- Moves the focusing drive's lens in a laser cutting head: it joins a small ball guide, an actuator rod and the arm that holds the lens cell. Datum: the beam's axis, and the arm's centre at mid-travel.
- Guide carriage: mounting face 60 mm in front of the axis, its centre 20 to one side. It is 20 wide and 29 high, with four M3 threads, 3.5 deep, 15 apart across and 10 in height.
- Arm: 18 high, 10 wide, its end also at 60. Two M3 x 45 screws, 4 above and below its centre, must pass through its 29.5 length into a cell wall 4.5 thick.
- Actuator rod: M4, comes from below, 68 in front of the axis.
- Room: motor 31 below the arm's centre; cover 30 above, 38 to either side and 85 in front.
- Travel 8.5 each way; force 40 N.
- Closed, clean housing. 100 a year.

Guide and arm both end 60 mm from the beam, so one flat back serves both. The slider is a small plate of 6061-T6, 40 x 29 x 13, milled and drilled.

- **Thickness:** at 13, M3 x 16 screws reach 3 into the guide's 3.5 of thread. It also leaves metal on both sides of the M4 thread, whose centre lies 8 from the back.
- **Arm screws:** their two holes are counterbored by 1.5. The 45 mm screws then reach 45 - 11.5 - 29.5 = 4 into the cell's wall of 4.5; without the counterbore it would be 2.5.
- **Height:** 10 above the arm's centre, but 19 below. That puts the rod's 10 mm of thread wholly under the arm's screws, with 3.3 between.
- **Clearance:** at the lowest point the underside is 19 + 8.5 = 27.5 down, 3.5 above the motor.
- **Rod:** it pushes in line with the arm, on the middle.

The model, in CadQuery:

```python
"""Focus slider. On the ball guide: it carries the arm, and the actuator's rod screws into it from below.

x runs forward from the beam's axis; z = 0 is the nozzle's tip, 406 below the arm's centre at mid-travel.
"""

import cadquery as cq

CLEAR = {3: 3.4, 4: 4.5, 5: 5.5, 6: 6.6, 8: 9, 10: 11, 12: 13.5, 14: 15.5, 16: 17.5, 24: 26}  # ISO 273 medium


def about(middle, size):
    return middle - size / 2, middle + size / 2


def mid(span):
    return (span[0] + span[1]) / 2


def grid(du, dv, middle=(0, 0)):
    return [(u, v) for u in about(middle[0], du) for v in about(middle[1], dv)]


HEAD_HALF = 50
FOCUS_X = HEAD_HALF + 18
FOCUS_ARM_Z = 406
FOCUS_ARM_SCREWS = [(0, z) for z in about(FOCUS_ARM_Z, 8)]
FOCUS_RAIL_Y = 20
FOCUS_RUNNER_HOLES = grid(10, 15)
FOCUS_SLIDER_X, FOCUS_SLIDER_Z = (HEAD_HALF + 10, HEAD_HALF + 23), (FOCUS_ARM_Z - 19, FOCUS_ARM_Z + 10)

(back, face), (low, top) = FOCUS_SLIDER_X, FOCUS_SLIDER_Z
front = cq.Workplane("YZ", origin=(face, 0, 0))

slider = (
    cq.Workplane("YZ", origin=(back, 0, 0))
    .center(FOCUS_RAIL_Y / 2 + 2, mid(FOCUS_SLIDER_Z))
    .rect(FOCUS_RAIL_Y + 20, top - low)
    .extrude(face - back)
    .edges("|X")
    .fillet(3)
    .copyWorkplane(front)
    .pushPoints([(FOCUS_RAIL_Y + y, FOCUS_ARM_Z + z) for z, y in FOCUS_RUNNER_HOLES])
    .hole(CLEAR[3])
    .copyWorkplane(front)
    .pushPoints(FOCUS_ARM_SCREWS)
    .cboreHole(CLEAR[3], 6.5, 1.5)
    .copyWorkplane(cq.Workplane("XY", origin=(FOCUS_X, 0, low)))
    .circle(4 / 2)
    .cutBlind(10)
)

result = slider
```
